- Job: a fixed stub on which one side of a robot's upper arm turns, with the arm's cables passing through its middle.
- Datum: the pivot's axis and the inner face of the printed cheek that holds the stub.
- Cheek: a round seat 84.1 mm across, sunk 5 mm behind that face. Four M4 screws come through from behind at (±25.5, ±25.5) mm.
- Bearing: 35 x 47 x 7 mm, carried in the arm, its near side 3 mm in front of the face. Its inner ring is 38.8 mm across outside and its outer ring begins at 43.2 mm.
- The arm's flat side turns 1 mm in front of the face.
- A cable bundle about 13 mm thick passes through and twists by ±115°.
- Radial load on the bearing: about 170 N at motor stall.
- Clean indoor use; 150 a year.

Strength hardly matters here. With 170 N acting 6.5 mm from the flange, the bending moment is 1.1 N m, which gives about 0.4 MPa in a tube of 35 by 27 mm. So the cables set the bore: 27 mm leaves 7 mm all round a 13 mm bundle, and its ends have a 0.6 mm lead-in.

The flange is 84 mm across and 5 mm thick, and fills the seat flush with the cheek. It spreads the load over soft plastic and takes the four M4 threads itself, so the screws go in from behind and nothing stands out toward the arm.

A shoulder 38.5 mm across and 3 mm high carries the bearing's inner ring and touches nothing that turns. The journal is 34.99 mm, a push fit, and runs 1 mm past the bearing.

Every fit is round and on one axis, so I turn it from a sawn aluminium disc in two chuckings, then drill and tap it in a jig.

The model, in CadQuery:

```python
"""Axle. The hollow stub axle on one side of the upper arm's pivot.
z runs along the pivot's axis toward the arm, from the flange's back: the cheek's inner face lies at z = 5."""

import math
import cadquery as cq

LEAD = 0.6  # lead-in of seats, spigots and journals
FORK = 40  # the cheek's inner face, from the arm's middle plane
BEARINGS = {"608": (8, 22, 7), "624": (4, 13, 5), "685": (5, 11, 5), "688": (8, 16, 5), "6805": (25, 37, 7), "6807": (35, 47, 7), "6816": (80, 100, 10), "6901": (12, 24, 6)}
PIVOT_D, PIVOT_OD, PIVOT_W = BEARINGS["6807"]
PIVOT_SHOULDER = 38.5
PIVOT_BORE = 27
AXLE_FLANGE_R, AXLE_FLANGE_T, AXLE_BOLT, AXLE_SEAT_Y = 42, 5, 25.5, 37


def mouth(d, start, end):
    """The wall of a seat with its lead-in."""
    return [(d / 2 + LEAD, start), (d / 2, start + math.copysign(LEAD, end - start)), (d / 2, end)]


def spigot(d, start, end):
    """The wall of a journal or spigot with its lead-in at the free end."""
    return [(d / 2, start), (d / 2, end - math.copysign(LEAD, end - start)), (d / 2 - LEAD, end)]


AXLE_SHOULDER_Z = AXLE_FLANGE_T + FORK - AXLE_SEAT_Y
AXLE_L, AXLE_D = AXLE_SHOULDER_Z + PIVOT_W + 1, PIVOT_D - 0.01

axle = (
    cq.Workplane("XZ")
    .polyline([
        (PIVOT_BORE / 2 + LEAD, 0),
        *spigot(2 * AXLE_FLANGE_R, AXLE_FLANGE_T, 0)[::-1],
        (PIVOT_SHOULDER / 2, AXLE_FLANGE_T),
        (PIVOT_SHOULDER / 2, AXLE_SHOULDER_Z),
        *spigot(AXLE_D, AXLE_SHOULDER_Z, AXLE_L),
        *mouth(PIVOT_BORE, AXLE_L, LEAD),
    ])
    .close()
    .revolve(360, (0, 0, 0), (0, 1, 0))
)
axle = axle.cut(
    cq.Workplane("XY")
    .rarray(2 * AXLE_BOLT, 2 * AXLE_BOLT, 2, 2)
    .circle(4 / 2)  # M4
    .extrude(AXLE_FLANGE_T)
)

result = axle
```
